- Holds a slim control stand upright on a concrete floor, beside a robot.
- The stand's post is a 30 mm square steel tube with a 3 mm wall, centred on this part. The shelf for the controls is 1,000 mm above the floor.
- Load: somebody leans on the top with 100 N in any direction.
- The site supplies M12 floor anchors; a drill and a spanner must get past the post.
- People walk by, so it should stay within 200 × 200 mm and be no thicker than 12 mm, without sharp edges.
- Indoors, swept and sometimes mopped.
- 40 a year, one with each robot.

The lean gives 100 N m at the floor. I choose a flat square of S235, 160 × 160 × 8 mm, which welds straight to the post.

Four 13 mm holes on a 120 mm square take the M12 anchors. They lie 45 mm outside the post's faces, which leaves room for a spanner. Two anchors share 100 / 0.12 = 833 N, about 420 N each; a diagonal lean puts about 590 N on one.

The 833 N bend the plate over the 45 mm to the post: 37.5 N m on a section 160 mm wide and 8 mm thick gives about 22 MPa, far below yield. The thickness also gives the weld a solid base and keeps the stand from swaying.

The outline is laser cut with 10 mm corner radii. Tumbling takes the edges off before the plate is welded and coated.

The model, in CadQuery:

```python
"""Station foot."""

import cadquery as cq

FLOOR_T = 8
STATION_FOOT = 160
STATION_ANCHORS = 120


plate = (
    cq.Workplane("XY")
    .box(STATION_FOOT, STATION_FOOT, FLOOR_T, centered=(True, True, False))
    .edges("|Z")
    .fillet(10)
    .faces(">Z")
    .workplane(origin=(0, 0, FLOOR_T))
    .rarray(STATION_ANCHORS, STATION_ANCHORS, 2, 2)
    .hole(2 * 6.5)
)

result = plate
```
